- Top, back and bottom of the box of a 600 A fusible plug that hangs on vertical busway.
- Datum: middle of the back's outer face; depths run forward.
- Side walls, removable for service: 606 high over their flanges, outer faces 458 apart. Screw rows lie 11 inside those faces: five at 70 pitch from depth 25 on top and bottom, five at 130 on the back.
- The door's sealing strip, 8 wide, meets the front at depth 384.5.
- Through the back: a stab housing 110 x 68, centred 204 up. The switch frame takes M6 screws at ±182 across, at heights -71, 34, 139 and 244.
- Also on the back, left and right as seen from the door: the stab housing's M6 screws at ±78 across, 179 and 229 up; a guide pin on an M8 screw, 30 left and 99 up; two earth fingers on 5 mm rivets at ±91 across, 20 and 60 down; an earth lug on M6 bolts 140 and 160 right, 130 down; a hook that swings into the busway through a slot 10 x 74, centred 42 right and 106 up.
- Conduit opening in the bottom: 340 x 100, centred at depth 300. Its cover plate screws to four M6 clinch nuts, at ±110 across and depths 238 and 362.
- Under the top: an insulating liner on 13 rivets of 3 mm and two M6 screws.
- Hangers on top and bottom, each with an M12 bolt at depth 68 and two 6 mm pins.
- Load: 64 kg x 9.81 + 300 N of conduit = 930 N.
- IP40, earthed; lifted by hoist, so mass counts.
- 600 a year.

The conduit pulls on the bottom while the hangers hold both ends. I make top, back and bottom from one sheet, so no seam crosses that path.

- **Sheet:** 2 mm DC01, laser cut with four bends of one radius. It weighs about 9.4 kg; 3 mm would add 4.7 kg to the lift.
- **Front:** 18 mm lips turn inward at top and bottom, so the door strip presses on a face and not on a cut edge.
- **Openings:** the stab window is 112 x 70, which leaves 1 mm round the housing. There are no vents, because of IP40. The stab window and the hook slot lie inside one gasket on the back, which the busway's outlet squeezes, so both are closed only on the busway. Behind the ends of the front lips, the side walls' corner reliefs leave 2 mm gaps, which need seam sealer.
- **Holes:** 7.5 mm for the frame's M6 screws takes up the bending error of two parts. The hanger bolts get 13 mm holes, and 6.3 mm holes beside them take 6 mm locating pins.
- **Finish:** powder coat, masked at the seams and earth points, so that the panels touch metal to metal.

The part in CadQuery (millimetres):

```python
"""Wrapper. Top, back and bottom in one sheet.

The origin lies 390 in front of the middle of the back's outer face. Y runs backward, so a depth in the brief is 390 - y; Z runs up.
"""

import cadquery as cq

PLAY = 0.3
SHEET = 2
BOX_W, BOX_H, FRONT, BACK = 458, 610, 5.5, 390
LIP = 18
TOP = BOX_H / 2
SEAM_X = 218
SEAM_HOLE = 5.4
LINER_HOLE = 3.3
END_SCREWS = [(s * SEAM_X, 85 + 70 * i) for s in (1, -1) for i in range(5)]
BACK_SCREWS = [(s * SEAM_X, -260 + 130 * i) for s in (1, -1) for i in range(5)]
LINER_RIVETS = [(s * x, y) for s in (1, -1) for x, y in [(43, 132), (99, 132), (184, 132), (99, 280), (184, 280), (202, 335)]] + [(-43, 280)]
LINER_SCREWS = [(-70, 107), (70, 107)]
CONDUIT_Y, CONDUIT_OPENING = 90, (340, 100)
CONDUIT_SCREWS = [(x, CONDUIT_Y + y) for x in (-110, 110) for y in (-62, 62)]
HANGER_BOLT, HANGER_PINS, HANGER_PIN_D = (42, 322), [(7, 319), (7, 358)], 6
AXIS_Z = 99
STRAP_Z = 105
SHROUD = (110, 68)
STAB_SCREWS = [(x, z) for x in (-78, 78) for z in (-25, 25)]
GUIDE_PIN_AT, EARTH_X, EARTH_Z, EARTH_LUG_AT = (-30, AXIS_Z), 57, -40, (150, -130)
EARTH_RIVETS = [(34, -20), (34, 20)]
EARTH_BOLTS = [(-10, 0), (10, 0)]
PAN_SCREWS = [(x, z) for x in (-182, 182) for z in (-170, -65, 40, 145)]
BUS_HOOK_X = 42
CLINCH_HOLE = 8.7


def at_y(y):
    """Upright plane at y; what is extruded from it grows toward the door."""
    return cq.Workplane("XZ", origin=(0, y, 0))


def block(depth, height, y, radius=0):
    """Block across the full width, from y backward; a radius rounds its edges along X."""
    body = cq.Workplane("XY").box(BOX_W, depth, height, centered=(True, False, True)).translate((0, y, 0))
    return body.edges("|X").fillet(radius) if radius else body


def pins(plane, points, d, reach=7):
    return plane.pushPoints(points).circle(d / 2).extrude(reach, both=True)


def window(plane, x, y, width, height, radius):
    shape = cq.Sketch().rect(width, height).vertices().fillet(radius)
    return plane.center(x, y).placeSketch(shape).extrude(SHEET, both=True)


top, back = TOP - SHEET / 2, BACK - SHEET / 2
wrapper = (
    block(BACK - FRONT, BOX_H, FRONT, 2 * SHEET)
    .cut(block(BACK - FRONT - 2 * SHEET, BOX_H - 2 * SHEET, FRONT + SHEET, SHEET))
    .cut(block(2 * SHEET, BOX_H - 2 * LIP, FRONT))
)

upper = cq.Workplane("XY", origin=(0, 0, top))
lower = cq.Workplane("XY", origin=(0, 0, -top))
rear = at_y(back)
for end, s in ((upper, 1), (lower, -1)):
    wrapper = (
        wrapper
        .cut(pins(end, END_SCREWS, SEAM_HOLE))
        .cut(pins(end, [(s * HANGER_BOLT[0], HANGER_BOLT[1])], 13))
        .cut(pins(end, [(s * x, y) for x, y in HANGER_PINS], HANGER_PIN_D + PLAY))
    )

wrapper = (
    wrapper
    .cut(pins(upper, LINER_RIVETS, LINER_HOLE))
    .cut(pins(upper, LINER_SCREWS, 6.6))
    .cut(pins(lower, CONDUIT_SCREWS, CLINCH_HOLE))
    .cut(pins(rear, BACK_SCREWS + [(s * (EARTH_X + x), EARTH_Z + z) for s in (1, -1) for x, z in EARTH_RIVETS], SEAM_HOLE))
    .cut(pins(rear, [GUIDE_PIN_AT], 9))
    .cut(pins(rear, [(EARTH_LUG_AT[0] + x, EARTH_LUG_AT[1] + z) for x, z in EARTH_BOLTS], 6.6))
    .cut(pins(rear, [(x, AXIS_Z + z) for x, z in PAN_SCREWS], 7.5))
    .cut(pins(rear, [(x, AXIS_Z + STRAP_Z + z) for x, z in STAB_SCREWS], 7))
    .cut(window(rear, 0, AXIS_Z + STRAP_Z, SHROUD[0] + 2, SHROUD[1] + 2, 4))
    .cut(window(rear, BUS_HOOK_X, AXIS_Z + 7, 10, 74, 2))
    .cut(window(lower, 0, CONDUIT_Y, *CONDUIT_OPENING, 10))
)

result = wrapper
```
